Each rotor of a spraying drone has two blades that fold by hand about 8 mm shoulder bolts, 48 mm either side of the shaft's axis. This is the lower of the two plates that hold those bolts. It sits flat on the motor, centred by a 21 mm shaft head that stands 5 mm high, and is held by four M5 screws at 17 mm along and 10.5 mm across from the axis. A 26 mm friction washer lies between it and each blade. At top speed each blade pulls outward with about 5 kN, shared with the upper plate, and lifts with 150 N. Expect pesticide and daily washing. We need 40,000 a year.

The two blades pull against each other through the plate, so it is mainly a tension strap. Flat 6061-T6 strip, blanked in a press, suits that and the quantity. The holes are drilled and reamed together in one jig, because unequal pivot radii would unbalance the rotor.

I make it 6 mm thick, which is more than the 5 mm shaft head it must clear, so the head stays below the blades. The narrowest section is across the centre hole: (40 - 21.1) × 6 = 113 mm². With all 5 kN here the mean tension is 44 MPa, before any bending by the lift.

The plate is 128 mm long, 40 mm wide in the middle and tapers to 28 mm near the ends, enough to back the 26 mm washers. Beyond each pivot 12 mm of metal remains. The pivots are reamed to 8.03 mm for a close fit on the shoulders, and the 21.1 mm centre hole locates on the shaft head.

The part in build123d (millimetres):

```python
"""Hub plate."""

from build123d import *

CLEAR = {3: 3.4, 4: 4.5, 5: 5.5}  # ISO 273 medium
SIDES = (1, -1)
HUB_BOLTS = (17, 10.5)
HUB_THICK = 6
HUB_PILOT = 21.1
HUB_PLAN, HUB_CORNER = [(22, -20), (64, -14), (64, 14), (22, 20)], 12
PIVOT_R = 48
PIVOT_D = 8


def paired(spots):
    return [(side * x, y) for x, y in spots for side in SIDES]


def corners(x, y):
    return paired([(x, y), (x, -y)])


def symmetric(half):
    return [*half, *((-x, y) for x, y in reversed(half))]


def point(place, x=0, y=0, z=0):
    return [round(v, 4) for v in (place * Pos(x, y, z)).position]


def way(place, x=0, y=0, z=0):
    return [round(v, 6) for v in ((place * Pos(x, y, z)).position - place.position).normalized()]


def level(spots, z, turn=Rot()):
    return [Pos(x, y, z) * turn for x, y in spots]


def plan(points, radius=0):
    with BuildSketch(mode=Mode.PRIVATE) as sketch:
        Polygon(*points, align=None)
        if radius:
            fillet(sketch.vertices(), radius)
    return sketch.sketch


def lathed(profile):
    """A solid of revolution about z through points of diameter and z."""
    return Solid.revolve((Plane.XZ * plan([(d / 2, z) for d, z in profile])).face(), 360, Axis.Z)


def drilled(place, d, depth, skip=0, **more):
    """A hole down the place's z, from skip under its origin."""
    return dict(at=point(place, z=-skip), along=way(place, z=-1), d=d, depth=depth, **more)


def drill(holes):
    for hole in holes:
        d, depth = hole.get("ream", hole["d"]), hole["depth"]
        thread = [(hole["tap"], 0), (hole["tap"], hole["tap_depth"]), (d, hole["tap_depth"])] if "tap" in hole else [(d, 0)]
        yield Plane(hole["at"], z_dir=hole["along"]).location * lathed([(0, 0), *thread, (d, depth), (0, depth + 0.3 * d)])


def holes(listed):
    add(list(drill(listed)), mode=Mode.SUBTRACT)


def pivot_holes(thick):
    return [drilled(place, PIVOT_D - 0.2, thick + 1, ream=PIVOT_D + 0.03) for place in level(paired([(PIVOT_R, 0)]), thick)]


HUB_HOLES = [*(drilled(place, CLEAR[5], HUB_THICK + 1) for place in level(corners(*HUB_BOLTS), HUB_THICK)), *pivot_holes(HUB_THICK),
             drilled(Pos(0, 0, HUB_THICK), 21, HUB_THICK + 1, ream=HUB_PILOT)]

with BuildPart() as plate:
    extrude(plan(symmetric(HUB_PLAN), HUB_CORNER), HUB_THICK)
    holes(HUB_HOLES)

result = plate.part
```
